- Leads shielding gas round the arc of a robot's welding torch.
- Datum: the end of the torch's neck, z toward the arc.
- Insulator: 15.08 mm across from z = 4.5 to 14, with a 17 mm shoulder behind. The nozzle is fixed on it for good, and both come off the torch together.
- Inside: a live tip holder of 10.4 mm up to z = 25, with gas holes at z = 15.6. Then the contact tip, 7 mm up to z = 41, narrowing to 4 mm at z = 49.
- The nozzle must not touch holder or tip, and the tip should stand out by a few millimetres.
- It must reach into fillet joints: at most 18 mm outside.
- 350 A in pulses, 200 A mean, no water. Spatter is cleaned out regularly.
- 400 a year, besides spares.

The mouth sits beside the arc and has only gas to cool it, so the heat must flow back along the wall. Copper does that best. Nickel plating makes it harder for spatter to stick.

It is turned from tube, with a wall of about 1 mm. The rear is 17 mm outside, level with the insulator's shoulder, and its 15 mm bore grips the insulator with 0.08 mm of press. The straight bore runs on to z = 20, past the gas holes, and leaves 2.3 mm round the tip holder.

From there it narrows to 14 mm outside and 12 mm inside, to get into corners. The last 3 mm of the bore are straight. The tightest gap, at the tip holder's end, is still 2 mm.

The nozzle ends at z = 46, so the tip stands out by 3 mm.

CAD program (CadQuery, mm):

```python
"""Gas nozzle."""

import cadquery as cq

INSULATOR_D = (12, 15)
NOZZLE_END = 46
NOZZLE_D, NOZZLE_START = 17, 4.5

result = (
    cq.Workplane("XZ")
    .polyline([
        (NOZZLE_D / 2, NOZZLE_START),
        (NOZZLE_D / 2, 20),
        (14 / 2, NOZZLE_END),
        (12 / 2, NOZZLE_END),
        (12 / 2, 43),
        (INSULATOR_D[1] / 2, 20),
        (INSULATOR_D[1] / 2, NOZZLE_START),
    ])
    .close()
    .revolve(360, (0, 0), (0, 1))
    .faces("<Z or >Z")
    .edges()
    .chamfer(0.2)
)
```
